- A football robot catches its ball in a hollow plywood edge. This part softens the ball's arrival there.
- The edge is 12 mm thick and curves inward at radius 118 mm.
- Ball: 220 mm, 430 g, arriving at up to 2.5 m/s.
- At rest the ball leans on a slick rail higher up. Its centre is then 32 mm above the plywood's top face, and on the centre line its surface stands 6.3 mm from the plywood at that face and 11 mm at the lower one.
- The part must not touch the resting ball, or it would brake its rolling.
- A light beam leaves the edge between 55 and 60 degrees from the centre line on both sides; keep it open.
- Indoor use, four a year.

Natural rubber, because it has to give under a hard ball and recover. I cut it from 8 mm sheet as a flat arc, already curved to the plywood's 118 mm radius, so it lies on the edge without strain on the glue.

The arc is 5 mm wide. Centred on the 12 mm edge, its top lies 2 mm below the plywood's face, where the resting ball is 7 mm from the wood. That leaves 2 mm of air, so the ball rolls free and reaches the rubber only when it arrives hard enough to flatten against the rail. The 2 mm of bare wood above and below also allows for a pad glued slightly off height.

It spans 90 degrees, 45 to each side. The beam starts at 55 degrees, so about 20 mm of edge stays clear before it.

The part in FreeCAD (millimetres):

```python
"""Fork pad."""

import FreeCAD as App
import Part
from FreeCAD import Vector

FORK_R = 113
PAD_W, PAD_T, PAD_SPAN = 5, 8, 90


def fork_edge(width, t):
    outer = Part.makeCylinder(FORK_R + width, t, Vector(0, 0, 0), Vector(0, 0, 1), PAD_SPAN)
    inner = Part.makeCylinder(FORK_R, t)
    edge = outer.cut(inner)
    return edge.rotated(Vector(0, 0, 0), Vector(0, 0, 1), -PAD_SPAN / 2)


result = fork_edge(PAD_W, PAD_T)
Part.show(result)
```
